Inside a wood-burning firebox, a loose ceramic-fibre board turns the smoke; it weighs 1.1 kg and rests on one of these at each side. The board is 20 mm thick, 775 mm wide at its front edge, 521 at its rear and 260 deep, and slopes up to the rear at 20°. It lies centrally, with its lower front edge 7 mm behind the front wall's inner face. The upright side walls are 430 mm from the centre line at that face and converge towards the back at 22.5° each. A sweep has to free the board by hand, without tools, by sliding it sideways until one edge drops. The part stands in the flames; 1,200 are needed a year.

Flames rule out painted mild steel here, so the ledge is 3 mm stainless 304, laser-cut flat and welded to the wall. It is set at the board's 20° slope, which saves a bend.

Its outer edge follows the converging wall and its inner edge follows the board's side, which makes it a four-sided plate: 180 mm deep, 68 mm wide at the front and 86 at the rear. It starts 40 mm behind the board's front edge and ends 40 mm before its rear.

The overlap under the board is 25 mm. The board has about 40 mm free to the wall at its front corner, so a slide of 30 mm to one side takes it off the opposite ledge and lets it drop. An overlap of 40 mm or more would trap it. Half the board, 5.4 N, at the far edge gives under 2 MPa. The flat outline has no hand, and turned over it serves the other side.

The model, in FreeCAD:

```python
"""Baffle ledge, laid flat: x from the firebox's centre line, y up the slope from the board's lower front edge, z from mid-thickness."""

from math import cos, radians, sin, tan
import FreeCAD as App
import Part
from FreeCAD import Vector

PLATE = 3
FIRE_HALF, FIRE_ANGLE = 430, 22.5
FIRE_TAPER = tan(radians(FIRE_ANGLE))
BAFFLE_T = 20
BAFFLE_SLOPE = 20
FRONT_BAFFLE = (775, 521, 260)
LEDGE_SPAN = (40, 220)
LEDGE_LAP = 25
BAFFLE_HEEL = BAFFLE_T * sin(radians(BAFFLE_SLOPE))

root, tip, depth = FRONT_BAFFLE
slope = radians(BAFFLE_SLOPE)
wall = [(FIRE_HALF - (BAFFLE_HEEL + s * cos(slope) + PLATE * sin(slope)) * FIRE_TAPER, s) for s in LEDGE_SPAN]
edge = [((root + (tip - root) * s / depth) / 2 - LEDGE_LAP, s) for s in LEDGE_SPAN[::-1]]

points = [Vector(x, y, -PLATE / 2) for x, y in wall + edge]
outline = Part.makePolygon(points + points[:1])
result = Part.Face(outline).extrude(Vector(0, 0, PLATE))
Part.show(result)
```
